Background: a leg brace has a plain hinge on its inner side, where the other knee brushes past. The lower hinge plate has exposed screw heads and edges that catch cloth. A guard is to cover them.

Measured from the hinge's axis:
- the plate is 8 mm thick, runs from 21 mm ahead to 2 mm behind the axis, and ends 39 mm below it; round the axis the upper plate's eye, 20 mm across, lies flush with its face, and turns against it as the leg bends;
- flush M4 heads lie 10 mm ahead, 20.5 and 32 mm below;
- one M3 thread is free for the guard, 13.5 mm ahead and 9.5 mm below;
- the pivot screw's head, 9 mm across, must stay accessible;
- the upper plate has a guard that mirrors this one, and the lower half folds back by 110°.

The guard bears knocks and rubbing, no walking load. Sweat and rain. 200 a year.

This is a light cap with one screw, so the shape itself must stop it from turning. At 200 a year I print it in PA12 powder, which is tough and needs no mould.

A 1.8 mm plate covers the face and both M4 heads. A lip, 1.6 mm thick, runs down both sides of the hinge plate and across its lower end, with 0.2 mm of play. It locates the guard and reaches 8 mm down, since 6 mm would leave the last 2 mm of the edges bare. At the lower end it is notched for the leg's bar, 16 mm wide, which leaves the plate there 4 mm below the face. Beside the eye some 3 mm of each side edge stay bare, because the guard must clear the eye and the upper guard. There it falls short of the brief, which wants the edges covered. So I ask the hinge plate's designer to round those bare ends by 1 mm, so that cloth slides off.

The upper border slopes. It starts 2.3 mm below the axis at the front and drops to 14 mm below at the back, passing 10.5 mm from the axis, so the pivot screw stays open and the upper plate's turning eye, 10 mm in radius, is cleared by 0.5 mm. A border 9.3 mm from the axis would overlap the eye by 0.7 mm with no gap, and rub on it. The slope also makes room for folding: at 110° the rear corners of the two guards are still more than 10 mm apart. With the leg straight, the rounded front corners stay 6 mm apart. Corners there are rounded by 2 to 3 mm for cloth and skin. The two lower corners, lip included, have a radius of 3 mm, and the rim of the face one of 1 mm; left square, they could catch cloth or scratch the other knee.

CAD program (CadQuery, mm):

```python
"""Lower follower guard."""

import cadquery as cq

GUARD_WALL = 1.8
FOLLOWER_T = 4
FOLLOWER_GUARD_SCREW = (-13.5, 9.5)
CLEARANCE = {2.2: 2.6, 2.5: 2.9, 3: 3.4, 4: 4.5, 5: 5.5}


def across(y0, y1, *corners):
    """Extrudes an outline through corners (x, z) or (x, z, radius) from y0 to y1."""
    body = (
        cq.Workplane("XZ", origin=(0, y1, 0))
        .polyline([corner[:2] for corner in corners])
        .close()
        .extrude(y1 - y0)
    )
    for x, z, radius in (corner for corner in corners if len(corner) == 3):
        corner_edge = cq.selectors.NearestToPointSelector((x, (y0 + y1) / 2, z))
        body = body.edges("|Y").edges(corner_edge).fillet(radius)
    return body


def make_upper_follower_guard():
    # the sloping border clears the other plate's eye by 0.5
    guard = across(
        -FOLLOWER_T, FOLLOWER_T + GUARD_WALL,
        (-18, 2.3, 2), (-22.8, 11.5, 3), (-22.8, 40.8, 3), (3.8, 40.8, 3), (3.8, 14, 2),
    )
    guard = guard.faces(">Y").edges().fillet(1)
    # room for the hinge plate, with 0.2 of play, and for the bar that leaves its end
    hinge_room = across(
        -FOLLOWER_T - 1, FOLLOWER_T,
        (-15.2, 0.5), (-21.2, 11.9, 3), (-21.2, 39.2, 2), (2.2, 39.2, 2), (2.2, 0.5),
    )
    bar_room = across(-FOLLOWER_T - 1, 0.2, (-18.5, 30), (-1.5, 30), (-1.5, 50), (-18.5, 50))
    screw_hole = (
        cq.Workplane("XZ", origin=(0, 10, 0))
        .moveTo(*FOLLOWER_GUARD_SCREW)
        .circle(CLEARANCE[3] / 2)
        .extrude(10)
    )
    return guard.cut(hinge_room).cut(bar_room).cut(screw_hole)


result = make_upper_follower_guard().mirror("XY")
```
